A round cleaning robot needs the upper half of its body, 100,000 a year. From the body's centre on the floor (mm, z up, nose at -y), the chassis offers screw tubes ending at z 57, at (±49, -124), (111.5, -75.5), (-27.5, -52), (±110, 65) and (±39, 143). Its deck ends at radius 157.3, z 25, and its front wall at radius 148, z 33, with sensor cases up to z 34.1 at (±143, -34); bump switches and a dock receiver look out over that wall at the nose, up to z 59. A dust bin spanning x ±87, y 3 to 85, with hooks out to x ±90.1, lifts out under a 190.6 wide lid, which lies flush at z 75 and hinges on 4 mm stubs at y -6, z 72.85. A laser scanner, head radius 29, hangs at (0, -87) from four screws at radius 45, z 66; its cap, radius 38.4, stands at z 85 on two 4.4 mm pegs at (±29.9, -104.3), screwed from below, and must rock there, so that a knock of 5 N makes its 3.1 mm stem at (0, -50.9) press a switch on the board below. The bumper moves back 4 mm outside radius 148 and needs something to hook over. A tank slides in from the rear below z 70.5, and exhaust air reaches the left flank at y 60 to 78, z 25 to 62. A panel on the roof, x ±39.5, y -44 to 2, covers the hinge stubs; it has screws at (±30, -20) and keys at (±12, -35) that reach down to the board. Magnets of 5 x 2 mm at (±82, 89.5) hold the lid shut.

This piece joins many neighbours, so one ABS moulding with 2 mm walls keeps them all in one datum. The flanks stand at radius 159.5. The front is set back to 148, with a ledge and a raised rib at radius 145.4 that the bumper hooks over. The bin's well has 1.5 mm walls, is 182 mm wide, which lets the hooks pass, and is open to the rear for the filter. A 4.3 mm deep recess takes the lid.

A drafted collar rises to z 85 under the scanner's cap, and four bosses hang from the roof just outside it for the scanner. Eight long bosses come down to the chassis tubes. Ribs 1.1 mm thick and 2.4 mm deep, 28 mm apart, stiffen the flat roof.

Each flank has 126 slots of 1.8 x 4 mm, formed by a side slide, with a stiffener behind every second bar. The rim steps up over the chassis and the tank's front edge on faces that lean 10°, so that the mould's halves shut without scraping. The flanks' rear ends, 48 mm high beside the tank, lean only 0.55°; there the side slides must reach round and shut on the core, as these faces lie 27° aslant to the slides' travel.

CAD program (FreeCAD, mm):

```python
"""Top shell."""

import math
import FreeCAD as App
import Part
from FreeCAD import Vector

WALL = 2
THIN_WALL = 1.5
DRAFT, DEEP_DRAFT, LEAST_DRAFT = 1, 0.6, 0.55
STEP_LEAN = 10
CORNER_R, THIN_CORNER_R, RIB_ROOT_R = 1, 0.8, 0.5  # in the inside corners of walls, of thin walls and of ribs
GAP = 0.45
BIG_PILOT = 2.3
BIG_BOSS = 6.2
SMALL_PILOT = 1.8
SMALL_CLEAR = 2.6
SMALL_BOSS = 5
BODY_R, FRONT_R, RIM_R = 159.5, 148, 157.3
Z_SKIRT = 20.7
Z_DECK = 23
Z_SEAT = 25
Z_FRONT_WALL = 33
Z_TOP = 75
SHOULDER = (142.5, 5.5), (165, 18)
SHELL_SCREWS = [(-49, -124), (49, -124), (111.5, -75.5), (-27.5, -52), (-110, 65), (110, 65), (-39, 143), (39, 143)]
Z_SHELL_SCREW = 55
GRILLE_Y, GRILLE_Z, GRILLE_PITCH, GRILLE_COUNT, GRILLE_SLOT = 26, 27, (3.3, 6.7), (18, 7), (1.8, 4)
Z_LEDGE, Z_LEDGE_RIB, LEDGE_R, LEDGE_RIB_R, Z_FRONT_SKIRT = 70.3, 72.7, 139.3, 145.4, 62
Z_RECESS = 70.7
LID_X = 95.3
LID_REAR = 94
HINGE_Y = -6
HINGE_X = 40
STUB_D = 4
STUB = 5
HINGE_ROOM = (6.3, 9.4)
WELL, FILTER_WAY_Y, Z_WELL = (-91, 91, 2.9, 85.8), 91.3, 50
MAGNET_AT, MAGNET = (82, 89.5), (5, 2)  # two pairs keep the lid, and with it the bin, down
PANEL, PANEL_SCREWS, Z_PANEL_BOSS = (-39.5, 39.5, -44, 2), [(-30, -20), (30, -20)], 69.5
BUTTONS = ((-12, -35), (12, -35))
BUTTON_BAR_Y = -17.5
SCANNER_AT, COLLAR_R, Z_COLLAR, HEAD_R, Z_SCANNER_EAR, SCANNER_EAR_R = (0, -87), 41, 85, 29, 66, 45
PILLAR_R = 34.5
TURRET_STEM_R = 36.1
PILLAR_PEG = (4.4, 2.3)
CLIFFS = ((22.5, -143.7), (143, -34))
CLIFF = (26, 8.4)
BIN = (-87, 87, 3, 85)
FILTER_X = (-74, 22)
TANK_FRONT = 59
Z_WING = 70
BULKHEAD = ((108, 100), (140, 83.4))

ORIGIN, UP = Vector(0, 0, 0), Vector(0, 0, 1)


def polar(r, angle, about=(0, 0)):
    return about[0] + r * math.cos(math.radians(angle)), about[1] + r * math.sin(math.radians(angle))


def bearing_of(a, b):
    return math.degrees(math.atan2(b[1] - a[1], b[0] - a[0]))


def pairs(*points):
    """Each point, and its mirror image on the robot's right."""
    return [(side * p[0], p[1]) for p in points for side in (1, -1)]


def shifted(points, by):
    return [(x + by[0], y + by[1]) for x, y in points]


SCANNER_SCREWS = pairs(polar(SCANNER_EAR_R, 35), polar(SCANNER_EAR_R, -35))
PILLARS = pairs(polar(PILLAR_R, -30))
FAR = 200


def outline(corners, z=0):
    """A polygon; a third number rounds that corner."""
    bends = []
    for i, corner in enumerate(corners):
        p = Vector(corner[0], corner[1], z)
        if len(corner) > 2 and corner[2] > 0:
            r = corner[2]
            before, after = corners[i - 1], corners[(i + 1) % len(corners)]
            a = (Vector(before[0], before[1], z) - p).normalize()
            b = (Vector(after[0], after[1], z) - p).normalize()
            half = a.getAngle(b) / 2
            reach = r / math.tan(half)
            middle = p + (a + b).normalize() * (r / math.sin(half) - r)
            bends.append((p + a * reach, middle, p + b * reach))
        else:
            bends.append((p,))
    edges = []
    for bend, following in zip(bends, bends[1:] + bends[:1]):
        if len(bend) == 3:
            edges.append(Part.Arc(*bend).toShape())
        edges.append(Part.LineSegment(bend[-1], following[0]).toShape())
    return Part.Wire(edges)


def narrowed(corners, by):
    """The corners of an anticlockwise outline after its sides move inward."""
    moved = []
    for i, (x, y, *r) in enumerate(corners):
        before, after = corners[i - 1], corners[(i + 1) % len(corners)]
        a = math.atan2(y - before[1], x - before[0])
        b = math.atan2(after[1] - y, after[0] - x)
        reach, middle = by / math.cos((b - a) / 2), (a + b) / 2
        moved.append((x - reach * math.sin(middle), y + reach * math.cos(middle), *[q - by if q else 0 for q in r]))
    return moved


def oblong(x0, x1, y0, y1, r=0, grow=0):
    x0, x1, y0, y1, r = x0 - grow, x1 + grow, y0 - grow, y1 + grow, max(r + grow, 0) if r else 0
    return [(x0, y0, r), (x1, y0, r), (x1, y1, r), (x0, y1, r)]


def centred(size, r=0, grow=0, at=(0, 0)):
    return oblong(at[0] - size[0] / 2, at[0] + size[0] / 2, at[1] - size[1] / 2, at[1] + size[1] / 2, r, grow)


def sector(a0, a1):
    """A wedge about the middle of the body; angles from the nose toward the left."""
    return [(0, 0)] + [polar(2 * FAR, a - 90) for a in (a0, (a0 + a1) / 2, a1)]


def tapered(corners, z0, z1, draft=DRAFT):
    """The outline at z0, narrowing by its draft toward z1."""
    by = abs(z1 - z0) * math.tan(math.radians(draft))
    return Part.makeLoft([outline(corners, z0), outline(narrowed(corners, by), z1)], True, True)


def cones(points, d, z0, z1, draft=DRAFT):
    """Discs at z0, narrowing by their draft toward z1."""
    height = abs(z1 - z0)
    way = Vector(0, 0, 1 if z1 > z0 else -1)
    end = d / 2 - height * math.tan(math.radians(draft))
    return [Part.makeCone(d / 2, end, height, Vector(x, y, z0), way) for x, y in points]


def cylinders(points, d, z0, z1):
    return [Part.makeCylinder(d / 2, z1 - z0, Vector(x, y, z0)) for x, y in points]


def pad(corners, z0, z1):
    return Part.Face(outline(corners, z0)).extrude(Vector(0, 0, z1 - z0))


def turn(*corners):
    """Revolves an outline in (radius, z) about the upright axis."""
    return Part.Face(outline(corners)).rotated(ORIGIN, Vector(1, 0, 0), 90).revolve(ORIGIN, UP, 360)


def roots(shape, z, way=1):
    """The edges along which walls rise from a floor at z; with way -1, along which they hang from a ceiling."""
    floors = {
        edge.hashCode()
        for face in shape.Faces
        if isinstance(face.Surface, Part.Plane) and face.normalAt(0, 0).z * way > 0.9999 and abs(face.CenterOfMass.z - z) < 1e-4
        for edge in face.Edges
    }
    return [edge for face in shape.Faces if (face.CenterOfMass.z - z) * way > 1e-4 for edge in face.Edges if edge.hashCode() in floors]


def screw_bosses(shape, points, z0, z1, depth, small=True):
    """Bosses that hang from z0 and take a thread-forming screw at z1."""
    d, pilot = (SMALL_BOSS, SMALL_PILOT) if small else (BIG_BOSS, BIG_PILOT)
    shape = shape.fuse(cones(points, d + abs(z1 - z0) * 0.02, z0, z1, DEEP_DRAFT)).removeSplitter()
    return shape.cut(cones(points, pilot, z1, z1 + depth, LEAST_DRAFT))


def behind_shoulders(grow=0):
    (x0, y0), (x1, y1) = [(x, y - grow * 1.15) for x, y in SHOULDER]
    return [(x0, y0), (x1, y1), (x1, FAR), (-x1, FAR), (-x1, y1), (-x0, y0)]


def lid_plan(grow=0):
    front = HINGE_Y - HINGE_ROOM[0] - grow + GAP
    return [(-LID_X - grow, front), (LID_X + grow, front), (LID_X + grow, LID_REAR + grow, 8 + grow), (-LID_X - grow, LID_REAR + grow, 8 + grow)]


def shell_room(inset=0):
    """The inside of the top shell's flanks."""
    r = BODY_R - WALL - inset
    return turn((0, Z_SKIRT - 1), (r, Z_SKIRT - 1), (r - 0.7, Z_TOP - WALL, CORNER_R), (0, Z_TOP - WALL))


def grille(side):
    x, w, h = side * 125, GRILLE_SLOT[0] / 2, GRILLE_SLOT[1] / 2
    a, b = Vector(x, -w, w - h), Vector(x, w, w - h)
    c, d = Vector(x, w, h - w), Vector(x, -w, h - w)
    wire = Part.Wire([
        Part.Arc(a, Vector(x, 0, -h), b).toShape(),
        Part.LineSegment(b, c).toShape(),
        Part.Arc(c, Vector(x, 0, h), d).toShape(),
        Part.LineSegment(d, a).toShape(),
    ])
    slot = Part.Face(wire).extrude(Vector(side * (BODY_R - 125), 0, 0))
    return [
        slot.translated(Vector(0, GRILLE_Y + i * GRILLE_PITCH[0], GRILLE_Z + k * GRILLE_PITCH[1]))
        for i in range(GRILLE_COUNT[0])
        for k in range(GRILLE_COUNT[1])
    ]


def top_ribs(z0, z1):
    height = z1 - z0
    bars = []
    for i in range(10):
        at = (i - 4.5) * 28
        bars.append(Part.makeBox(1.1, 2 * BODY_R, height, Vector(at - 0.55, -BODY_R, z0)))
        bars.append(Part.makeBox(2 * BODY_R, 1.1, height, Vector(-BODY_R, at - 0.55, z0)))
    ribs = bars[0].multiFuse(bars[1:]).removeSplitter()
    rear = Part.makeCylinder(BODY_R - WALL - 0.4, height, Vector(0, 0, z0)).common(pad(oblong(-FAR, FAR, SHOULDER[1][1], FAR), z0, z1))
    ribs = ribs.common(Part.makeCylinder(LEDGE_R - 1, height, Vector(0, 0, z0)).fuse(rear).removeSplitter())
    for corners in (lid_plan(WALL), centred((118, 100), 30, at=SCANNER_AT), oblong(*PANEL)):
        ribs = ribs.cut(pad(corners, z0, z1))
    return ribs.cut(cylinders(SHELL_SCREWS, 13, z0, z1)).removeSplitter()


under = Z_TOP - WALL
lid_notch = [(0, LID_REAR - 2)]

# behind every second bar of the grilles
stiffeners = Part.makeCompound([
    Part.makeBox(2 * BODY_R, 1, Z_TOP - Z_SEAT - 0.2, Vector(-BODY_R, GRILLE_Y + (k - 0.5) * GRILLE_PITCH[0] - 0.5, Z_SEAT + 0.2))
    for k in range(0, GRILLE_COUNT[0], 2)
]).cut(shell_room(0.35))

room = shell_room().common(tapered(behind_shoulders(-WALL), Z_SKIRT - 1, Z_TOP, DEEP_DRAFT))
room = room.makeFillet(THIN_CORNER_R, [e for e in room.Edges if abs(e.CenterOfMass.x) > RIM_R - 3 and e.Length > 20])
room = room.cut(stiffeners)
front_room = turn(
    (0, Z_SKIRT - 1),
    (FRONT_R - WALL + 0.2, Z_SKIRT - 1),
    (FRONT_R - WALL - 0.4, Z_LEDGE - WALL, CORNER_R),
    (LEDGE_R - WALL + 0.1, Z_LEDGE - WALL),
    (LEDGE_R - WALL, under, CORNER_R),
    (0, under),
).rotated(ORIGIN, UP, 90)  # the seam lies at the rear, inside the flanks' room
room = room.fuse(front_room).removeSplitter()

# open to the rear
well = tapered(oblong(*WELL, 2, THIN_WALL), Z_RECESS - WALL, Z_WELL, DEEP_DRAFT)
well = well.common(tapered(oblong(-FAR, FAR, -FAR, BIN[3]), Z_RECESS - WALL, Z_WELL, STEP_LEAN))

shell = turn((0, Z_SKIRT), (BODY_R, Z_SKIRT), (BODY_R - 0.7, Z_TOP - 1.2), (BODY_R - 1.9, Z_TOP), (0, Z_TOP))
shell = shell.common(tapered(behind_shoulders(), Z_SKIRT, Z_TOP, DEEP_DRAFT))
# the front is set back, with a ledge and a rib that the bumper hooks over
front = turn(
    (0, Z_FRONT_WALL),
    (FRONT_R, Z_FRONT_WALL),
    (FRONT_R - 0.5, Z_LEDGE_RIB),
    (LEDGE_RIB_R, Z_LEDGE_RIB),
    (LEDGE_RIB_R, Z_LEDGE, RIB_ROOT_R),
    (LEDGE_R, Z_LEDGE, CORNER_R),
    (LEDGE_R - 0.05, Z_TOP),
    (0, Z_TOP),
).rotated(ORIGIN, UP, 90)
shell = shell.fuse(front).removeSplitter()
shell = shell.cut(room).removeSplitter()

# the rim steps up over the chassis, its sensors and the tank
shell = shell.cut(tapered(sector(-64, 64), Z_FRONT_WALL - 1, Z_FRONT_SKIRT, STEP_LEAN))
shell = shell.cut(cones([(0, 0)], 2 * (FRONT_R + 2.6), Z_SKIRT, Z_FRONT_WALL + 0.2, STEP_LEAN))
for x, y in pairs(*CLIFFS[1:]):
    cliff = tapered(centred(CLIFF, 0, 1.7), Z_FRONT_WALL, Z_FRONT_WALL + 1.6, STEP_LEAN)
    shell = shell.cut(cliff.rotated(ORIGIN, UP, bearing_of((0, 0), (x, y)) + 90).translated(Vector(x, y, 0)))
shell = shell.cut(cylinders([(0, 0)], 2 * (RIM_R + 0.15), Z_SKIRT, Z_SEAT + 0.2))
before_shoulders = Part.makeBox(2 * FAR, 1.5 * FAR, Z_SEAT + 0.2 - Z_SKIRT, Vector(-FAR, -FAR, Z_SKIRT))
before_shoulders = before_shoulders.cut(tapered(behind_shoulders(-1), Z_SKIRT, Z_SEAT + 0.2, -STEP_LEAN))
shell = shell.cut(before_shoulders)
shell = shell.cut(tapered(oblong(-FAR, FAR, TANK_FRONT - 0.9, FAR), Z_SKIRT, Z_DECK, STEP_LEAN))
(x0, y0), (x1, y1) = BULKHEAD
behind_bulkhead = [(x0, y0), (x1, y1), (FAR, y1), (FAR, FAR), (-FAR, FAR), (-FAR, y1), (-x1, y1), (-x0, y0)]
shell = shell.cut(tapered(behind_bulkhead, Z_SKIRT, Z_WING + 0.6, LEAST_DRAFT)).removeSplitter()

# the lid's recess, the bin's well and the scanner's collar
lid_floor = [tapered(lid_plan(GAP + WALL), under, Z_RECESS - WALL)] + cones(lid_notch, 2 * (11 + WALL), under, Z_RECESS - WALL)
shell = shell.fuse(lid_floor).removeSplitter()
shell = shell.makeFillet(THIN_CORNER_R, [
    e for e in roots(shell, under, -1) if abs(e.CenterOfMass.x) < LID_X + 5 and 0 < e.CenterOfMass.y < LID_REAR + 16
])
shell = shell.fuse(well).removeSplitter()
shell = shell.makeFillet(THIN_CORNER_R, [e for e in roots(shell, Z_RECESS - WALL, -1) if e.CenterOfMass.y < BIN[3] - 0.1])
shell = shell.fuse(cones([SCANNER_AT], 2 * COLLAR_R, Z_TOP, Z_COLLAR, 5)).removeSplitter()
shell = shell.makeFillet(CORNER_R, roots(shell, Z_TOP))
shell = shell.fuse(top_ribs(under - 2.4, under)).removeSplitter()
collar_r = COLLAR_R - WALL + 0.2
collar_room = turn(
    (0, under),
    (collar_r, under),
    (collar_r - (Z_COLLAR - WALL - under) * math.tan(math.radians(5)), Z_COLLAR - WALL, CORNER_R),
    (0, Z_COLLAR - WALL),
)
shell = shell.cut(collar_room.translated(Vector(SCANNER_AT[0], SCANNER_AT[1], 0)))

hinge_block = tapered(oblong(0.3 - HINGE_X, HINGE_X - 0.3, -FAR, HINGE_Y + 6), Z_TOP, Z_RECESS, -DRAFT)
for x0, x1 in ((HINGE_X - STUB - 0.4, HINGE_X), (-HINGE_X, 0.4 + STUB - HINGE_X)):
    hinge_block = hinge_block.cut(tapered(oblong(x0, x1, HINGE_Y - STUB_D / 2 - 0.2, HINGE_Y + STUB_D / 2 + 0.2), Z_TOP, Z_RECESS))
recess = tapered(lid_plan(GAP), Z_TOP, Z_RECESS).fuse(cones(lid_notch, 2 * 11, Z_TOP, Z_RECESS)).removeSplitter()
shell = shell.cut(recess.cut(hinge_block)).removeSplitter()
shell = shell.makeFillet(RIB_ROOT_R, [e for e in roots(shell, Z_RECESS) if abs(e.CenterOfMass.x) > LID_X - 1])
slope = [
    (HINGE_Y - HINGE_ROOM[0] - 0.2, Z_TOP - 0.1),
    (HINGE_Y - 3, Z_RECESS + 1.3),
    (HINGE_Y - 2.9, Z_RECESS - 0.2),
    (HINGE_Y - HINGE_ROOM[0] - 0.2, Z_RECESS - 0.2),
]
for side in (1, -1):
    profile = Part.makePolygon([Vector(side * (HINGE_X - 1), y, z) for y, z in slope + slope[:1]])
    shell = shell.fuse(Part.Face(profile).extrude(Vector(side * (LID_X - HINGE_X + 2), 0, 0)))
shell = shell.removeSplitter()
shell = shell.cut(tapered(oblong(STUB + 2 - HINGE_X, HINGE_X - STUB - 2, HINGE_Y - HINGE_ROOM[0] - 0.5, HINGE_Y + 4.2), Z_RECESS - WALL, under))
shell = shell.fuse(cones(pairs(MAGNET_AT), MAGNET[0] + 2.4, Z_RECESS - WALL, Z_RECESS - MAGNET[1] - 1.4)).removeSplitter()
shell = shell.cut(cylinders(pairs(MAGNET_AT), MAGNET[0] + 0.1, Z_RECESS - MAGNET[1] - 0.05, Z_RECESS))
well_room = tapered(oblong(*WELL, 2), Z_RECESS, Z_WELL, DEEP_DRAFT)
filter_way = tapered(oblong(FILTER_X[0] - 1, FILTER_X[1] + 1, BIN[2] + 10, FILTER_WAY_Y, 0.8), Z_RECESS, Z_WELL, DEEP_DRAFT)
shell = shell.cut(well_room.fuse(filter_way).removeSplitter())
shell = shell.cut(
    cylinders([SCANNER_AT], 2 * (HEAD_R + 1.5), under, Z_COLLAR)
    + cylinders(shifted(PILLARS, SCANNER_AT), PILLAR_PEG[0] + 0.2, under, Z_COLLAR)
    + cylinders([polar(TURRET_STEM_R, 90, SCANNER_AT)], 2 * 1.85, under, Z_COLLAR)
)
shell = shell.cut(pad(oblong(-19, 19, BUTTONS[0][1] - 7, BUTTON_BAR_Y + 4, 3), under, Z_TOP)).removeSplitter()
shell = screw_bosses(shell, SHELL_SCREWS, under + 1, Z_SHELL_SCREW + WALL, 15, small=False)
shell = screw_bosses(shell, shifted(SCANNER_SCREWS, SCANNER_AT), under, Z_SCANNER_EAR, 7)
shell = shell.fuse(cones(PANEL_SCREWS, SMALL_BOSS + 3.6, under + 1, Z_PANEL_BOSS - THIN_WALL)).removeSplitter()
shell = shell.cut(cones(PANEL_SCREWS, SMALL_BOSS + 0.5, Z_TOP, Z_PANEL_BOSS))
shell = shell.cut(cylinders(PANEL_SCREWS, SMALL_CLEAR, Z_WELL, Z_TOP)).removeSplitter()
# the feet of the round bosses that stand free
shell = shell.makeFillet(RIB_ROOT_R, [e for e in roots(shell, under, -1) if isinstance(e.Curve, Part.Circle) and len(e.Vertexes) == 1])
shell = shell.cut(Part.makeCompound(grille(1) + grille(-1)))

result = shell
Part.show(result)
```
